This tube encloses a linear motor's winding, returns its magnetic flux and carries its thrust. Datum: axis and front end; sizes in mm.

- Carriage: a 48 H7 bore grips the tube from 38 to 183.
- Ends: 290 apart. Each receives a ring 42.9 across and 10 long, which must stop against the tube.
- Winding: 41.2 across over its insulation, from 10 to 256, potted in place. A sensor holder 41.3 across follows. Both enter from the rear, leads attached on top.
- Lead cover: 11.9 wide, on top from 20 to 255, its flat underside 22.5 up. The leads need a way 8 wide.
- Connector block: on the round top, 247 to 287.
- Seal housings: M2.5 set screws, chamfered to at most 1.9 across at the tip, enter 1 deep on both sides, 14 from each end.
- Flux: from magnets 25.7 across, at up to 1.4 T.
- Thrust: 585 N. Splashes and chips. 150 a year.

Flux calls for iron and splashes for protection, so the tube is S235, nickel plated. It is turned, bored through from both ends and ground outside to 47.9 mm, which leaves room in the carriage bore for plating and slight bow.

The 41.8 mm bore leaves 0.3 mm a side for potting round the winding. The wall is then 3.05 mm. A magnet's full flux, 1.4 T over 519 mm², would give 1.8 T in the roughly 400 mm² beside the slot, which mild steel can carry.

Each end is opened to 43 mm for 10 mm, so the rings meet a shoulder and have a thin bond line.

The top has an 8 mm slot that runs out at the rear. Without that open end, a wired winding could not slide in. A flat, 12 mm wide, seats the lead cover over it.

Four side dimples take the set screws. At their points 1.45 mm of wall remains.

The part in FreeCAD (millimetres):

```python
"""Stator tube."""

import FreeCAD as App
import Part
from FreeCAD import Vector

EDGE = 0.5  # chamfer on outer edges, spigots and bores
BORE_D = 48  # H7, for the 48 mm stator
STATOR_LENGTH = 290
STATOR_D, STATOR_BORE = BORE_D - 0.1, 41.8  # ground, with room for the plating and the 0.03 of bow left by laser-welding the lead cover and connector block on; bored through
RING_SEAT_D, RING_LENGTH = 43, 10
DUCT_Z = 20
DUCT_END = 255
DUCT_SEAT_WIDTH = 12
DUCT_BOTTOM = 22.5
SLOT_WIDTH = 8
SLOT_Z = DUCT_Z + DUCT_SEAT_WIDTH / 2  # centre of the round front end
WIPER_ADDS = 14
SET_SCREW_Z = 28
DIMPLE_D, DIMPLE_DEPTH, DIMPLE_POINT = 2.8, 0.75, 0.85  # they locate and clock the wipers
DIMPLE_Z = (SET_SCREW_Z - WIPER_ADDS, STATOR_LENGTH + WIPER_ADDS - SET_SCREW_Z)
X_AXIS, Y_AXIS, Z_AXIS = Vector(1, 0, 0), Vector(0, 1, 0), Vector(0, 0, 1)


def turned(points):
    """A solid of revolution about z, from (diameter, z) points."""
    section = [Vector(d / 2, 0, z) for d, z in points]
    face = Part.Face(Part.makePolygon(section + section[:1]))
    return face.revolve(Vector(0, 0, 0), Z_AXIS, 360)


def stator_tube_section():
    """(diameter, z) points of the yoke, outside first."""
    end = STATOR_LENGTH
    return [(STATOR_D - 2 * EDGE, 0), (STATOR_D, EDGE), (STATOR_D, end - EDGE), (STATOR_D - 2 * EDGE, end),
            (RING_SEAT_D + 2 * EDGE, end), (RING_SEAT_D, end - EDGE), (RING_SEAT_D, end - RING_LENGTH), (STATOR_BORE, end - RING_LENGTH),
            (STATOR_BORE, RING_LENGTH), (RING_SEAT_D, RING_LENGTH), (RING_SEAT_D, EDGE), (RING_SEAT_D + 2 * EDGE, 0)]


def slot(floor, width, end):
    """A round-ended slot along the stator, from SLOT_Z to end between centres, open upwards from y = floor."""
    r = width / 2
    a, b = Vector(-r, floor, SLOT_Z), Vector(r, floor, SLOT_Z)
    c, d = Vector(r, floor, end), Vector(-r, floor, end)
    outline = Part.Wire([
        Part.Arc(a, Vector(0, floor, SLOT_Z - r), b).toShape(),
        Part.LineSegment(b, c).toShape(),
        Part.Arc(c, Vector(0, floor, end + r), d).toShape(),
        Part.LineSegment(d, a).toShape(),
    ])
    return Part.Face(outline).extrude(Y_AXIS * STATOR_D)


tube = turned(stator_tube_section())
for floor, width, end in ((DUCT_BOTTOM, DUCT_SEAT_WIDTH, DUCT_END), (0, SLOT_WIDTH, STATOR_LENGTH)):
    tube = tube.cut(slot(floor, width, end))
for way in (-1, 1):
    inward = X_AXIS * -way
    for z in DIMPLE_Z:
        # the drill starts clear of the tube
        start = Vector(way * (STATOR_D / 2 + DIMPLE_DEPTH), 0, z)
        bottom = Vector(way * (STATOR_D / 2 - DIMPLE_DEPTH), 0, z)
        tube = tube.cut(Part.makeCylinder(DIMPLE_D / 2, 2 * DIMPLE_DEPTH, start, inward))
        tube = tube.cut(Part.makeCone(DIMPLE_D / 2, 0, DIMPLE_POINT, bottom, inward))

result = tube.removeSplitter()
Part.show(result)
```
